All four wheels of a small indoor car use this piece. It holds the tyre and joins it to a shaft. Depths count inward from the wheel's outer face.

- Tyre (rubber, 9 mm wide, flush with the outer face): inside diameter 20.96 mm to depth 1.0; 20.36 mm to 3.4; tapering to 20.06 mm at 8.0; then 20.96 mm again. Five grooves, 1.2 mm wide and 21.3 mm across, start at 1.0 and run inward.
- Shaft: 2 mm, knurled, with its tip at depth 2.7. The rear wheels' shaft thickens to 2.52 mm at depth 10.7.
- Nearest fixed face round the shaft: depth 11.0.
- Load: 5 N of weight, and 29 mN m if one wheel takes all the drive at stall.
- It is in plain view and should look like a road car's wheel.
- 40 a year.

Forty a year with a spoked face suits nylon powder printing: PA12, printed face up, with the face then sprayed silver.

The tyre must neither slip round nor roll off. The seat is 20.8 mm across, so it stretches the rubber by 0.44 mm. Lips of 21.4 mm hold it at both edges, 1.0 mm wide outside and 0.8 mm inside. Five ribs, 1.2 mm wide and 6 mm long, enter the grooves and carry the drive, so it doesn't rest on friction alone.

The hub is 4.4 mm across and ends at depth 10.7, which leaves 0.3 mm to the fixed face. Its hole is drilled after printing to 1.95 mm, because a printed hole is too rough for a press fit. It is 8 mm deep, so the shaft bottoms and sets the wheel's place. The wall round it is 1.2 mm.

Five spokes, 2.1 mm thick and widening from 3 to 4.8 mm, join hub and barrel. Each has a slot 1 mm deep, for looks.

The model, in CadQuery:

```python
"""Rim. Origin in the middle of its outer face."""

import cadquery as cq

RIM_D, RIM_LIP, RIM_SEAT_D, RIM_BORE, RIM_W = 21.4, 1, 20.8, 18.2, 8.8
INNER_LIP = 0.8  # with the outer lip, it keeps the tyre on its seat in a bend
SEAT_LAND = 2.4
SEAT_TAPER = 0.15
SEAT_KEY_W, SEAT_KEY_L = 1.2, 6  # ribs that key the tyre
SPOKES, SPOKE_Z, SPOKE_W, SPOKE_SLOT, SPOKE_SLOT_R = 5, (-2.6, -0.5), (3, 4.8), 1.2, (5, 9.2)
LUG_R, LUG_D, CAP_D, NAVE_D = 3.7, 1.3, 3.6, 6.2
HUB_D, HUB_END, HUB_DEEP = 4.4, 10.7, 8
PRESS_HOLE = 1.95  # drilled in the nylon, for knurled ends


def mid(span):
    return (span[0] + span[1]) / 2


def size(span):
    return abs(span[1] - span[0])


def whole(half_outline):
    """An outline that is the same on both sides of y = 0, from its points on the +y side."""
    return [(x, -y) for x, y in half_outline] + list(reversed(half_outline))


def post(at, d, z, draft=0):
    """A circle drawn at z[0] and extruded to z[1], narrowing by the draft."""
    plane = cq.Plane((*at, z[0]), (1, 0, 0), (0, 0, z[1] - z[0]))
    return cq.Workplane(plane).circle(d / 2).extrude(size(z), taper=draft)


def turned(points):
    """A polygon of points r, z revolved about the z axis."""
    return cq.Workplane("XZ").polyline(points).close().revolve(360, (0, 0, 0), (0, 1, 0))


def seat_keys(start, length):
    """One rib behind each spoke, from the lip's back at z = start."""
    return (
        cq.Workplane("XY", origin=(0, 0, start))
        .polarArray(RIM_D / 2 - 0.05 - 0.5, 0, 360, SPOKES)
        .rect(1, SEAT_KEY_W)
        .extrude(length)
    )


lip, seat, bore = RIM_D / 2, RIM_SEAT_D / 2, RIM_BORE / 2
spoke = (
    cq.Workplane("XY", origin=(0, 0, SPOKE_Z[0]))
    .polyline(whole([(1, SPOKE_W[0] / 2), (bore + 0.6, SPOKE_W[1] / 2)]))
    .close()
    .extrude(size(SPOKE_Z), taper=10)
)
slot = (
    cq.Workplane("XY", origin=(mid(SPOKE_SLOT_R), 0, SPOKE_Z[1]))
    .slot2D(size(SPOKE_SLOT_R), SPOKE_SLOT)
    .extrude(-1)
)
spoke = (
    spoke.cut(slot)
    .cut(post((LUG_R, 0), LUG_D + 0.6, (SPOKE_Z[1], SPOKE_Z[1] - 0.4)))
    .union(post((LUG_R, 0), LUG_D, (SPOKE_Z[1] - 0.4, SPOKE_Z[1] + 0.2), 15))
)

rim = turned([(lip, -RIM_LIP), (lip, -0.3), (lip - 0.3, 0), (bore + 0.7, 0), (bore + 0.4, -0.9), (bore + 0.1, -1.1), (bore, SPOKE_Z[0]),
              (bore + 0.1, -RIM_W), (lip - 0.3, -RIM_W), (lip, 0.3 - RIM_W), (lip, INNER_LIP - RIM_W), (seat - SEAT_TAPER, INNER_LIP - RIM_W),
              (seat, -RIM_LIP - SEAT_LAND), (seat, -RIM_LIP)])
for i in range(SPOKES):
    rim = rim.union(spoke.rotate((0, 0, 0), (0, 0, 1), i * 360 / SPOKES))
r = PRESS_HOLE / 2
rim = (
    rim.union(seat_keys(-RIM_LIP, -SEAT_KEY_L))
    .union(post((0, 0), NAVE_D, (SPOKE_Z[0], SPOKE_Z[1] - 0.5), 10))
    .union(turned([(0, SPOKE_Z[0]), (CAP_D / 2, SPOKE_Z[0]), (CAP_D / 2, SPOKE_Z[1]), (CAP_D / 2 - 0.3, -0.1), (0.8, 0.1), (0, 0.1)]))
    .union(post((0, 0), HUB_D, (SPOKE_Z[0], -HUB_END)))
    .cut(turned([(0, -HUB_END), (r + 0.3, -HUB_END), (r, 0.3 - HUB_END), (r, HUB_DEEP - HUB_END), (0, HUB_DEEP - HUB_END)]))
)

result = rim
```
